A belt across a tilt table holds the patient's harness down. Each end of the belt is fixed to the accessory rail at the table's side, and this part grips it there.

- Rail: 25 mm high and 10 mm thick, with two M5 threads, 28 mm apart along its middle.
- Belt end: webbing 50 mm wide and 2 mm thick, lying flat on the rail's outer face, with holes for the screws.
- Load: with the trunk 30° forward of upright, 92 kg x 9.81 x sin 30° / 2, or about 226 N, pulls each half of the belt away from the cushion. The belt runs flat for 212 mm from the harness to the cushion's edge. Taking 50 mm of lift as it stretches and the foam gives, it slants at 13.3°, so each end pulls with 226 N / sin 13.3°, or about 980 N.
- Hands and bedding brush past it, and it is wiped daily.
- 200 a year.

Two screws alone would pull on the webbing at two holes and let it tear there. A plate as wide as the belt, 50 mm, spreads their grip over every thread, so friction carries the 980 N: at 3 Nm the two screws press with about 3 kN each, and with a friction of 0.2 on both faces the webbing holds 2 x 0.2 x 6000 = 2400 N.

It is 14 mm high. That covers the 9.5 mm heads of M5 button screws and stays well inside the rail's 25 mm. Two 5.5 mm holes, 28 mm apart, match the rail and leave 4.25 mm of metal above and below.

At 3 mm thick the plate stays flat under the screws and stands out little. The corners are rounded to 3 mm for passing hands. I cut it by laser from stainless 304, which needs no coat that screw heads and disinfectant would wear off. The laser leaves the edges sharp enough to scratch hands and to cut the belt where it bends over the plate. So I have the plates tumbled with abrasive stones after cutting, until the edges are broken by 0.3 to 0.5 mm all round, on both faces. The program draws them square.

The part in build123d (millimetres):

```python
"""Strap clamp."""

import math
from build123d import *

BELT_WEB = 50
CLAMP_T = 3
CLAMP_SCREWS = (-14, 14)
CLEAR = {3: 3.4, 4: 4.5, 5: 5.5, 6: 6.6, 8: 9}
X, Y, Z = Vector(1, 0, 0), Vector(0, 1, 0), Vector(0, 0, 1)
WAYS = {"x": X, "y": Y, "z": Z}


def sin(degrees):
    return math.sin(math.radians(degrees))


def tan(degrees):
    return math.tan(math.radians(degrees))


def rounded_run(corners, closed=True):
    """Lines and arcs through corners (u, v) or (u, v, radius); corners in space are (Vector, radius)."""
    points = [c[0] if isinstance(c[0], Vector) else Vector(c[0], c[1]) for c in corners]
    spans = []
    for k, (corner, here) in enumerate(zip(corners, points)):
        radius = corner[-1] if len(corner) > 2 or isinstance(corner[0], Vector) else 0
        if not radius:
            spans.append([here])
            continue
        back, on = (points[k - 1] - here).normalized(), (points[(k + 1) % len(points)] - here).normalized()
        half = back.get_angle(on) / 2
        spans.append([here + back * (radius / tan(half)), here + (back + on).normalized() * (radius / sin(half) - radius), here + on * (radius / tan(half))])
    edges = []
    for k, span in enumerate(spans):
        if len(span) == 3:
            edges.append(Edge.make_three_point_arc(*span))
        following = spans[(k + 1) % len(spans)][0]
        if (closed or k + 1 < len(spans)) and (following - span[-1]).length > 1e-5:
            edges.append(Edge.make_line(span[-1], following))
    return Wire(edges)


def outline(corners):
    return Face(rounded_run(corners))


def rect(u0, u1, v0, v1, radius=0):
    return outline([(u0, v0, radius), (u1, v0, radius), (u1, v1, radius), (u0, v1, radius)])


def disc(diameter, at=(0, 0)):
    return Face(Wire.make_circle(diameter / 2)).moved(Location((*at, 0)))


def plane(axis, at):
    """Sketch plane across an axis: its coordinates are the other two, in the order x, y, z."""
    return {"x": Plane.YZ.offset(at), "y": Plane.XZ.offset(-at), "z": Plane.XY.offset(at)}[axis]


def spot(axis, at, where):
    return plane(axis, at).from_local_coords(where)


def pad(axis, start, end, *sketches, mode=Mode.ADD):
    extrude([plane(axis, start) * sketch for sketch in sketches], amount=abs(end - start), dir=WAYS[axis] * math.copysign(1, end - start), mode=mode)


def cut(axis, start, end, *sketches):
    pad(axis, start, end, *sketches, mode=Mode.SUBTRACT)


def holes(axis, start, end, diameter, spots=((0, 0),), sink=0):
    """Holes from the face at start; sink is the diameter of a 90 degree countersink there."""
    cut(axis, start, end, *(disc(diameter, at) for at in spots))
    if sink:
        inward = WAYS[axis] * math.copysign(1, end - start)
        add([Solid.make_cone(sink / 2, diameter / 2, (sink - diameter) / 2, Plane(spot(axis, start, at), z_dir=inward)) for at in spots], mode=Mode.SUBTRACT)


def clamp_plate(length, thickness, size, screws):
    """Squeezes the whole width of a strap's end."""
    pad("z", 0, thickness, rect(-length / 2, length / 2, -7, 7, 3))
    holes("z", thickness, 0, CLEAR[size], [(u, 0) for u in screws])


with BuildPart() as p:  # its edges are drawn square; tumbling breaks them by 0.3 to 0.5
    clamp_plate(BELT_WEB, CLAMP_T, 5, CLAMP_SCREWS)

result = p.part
```
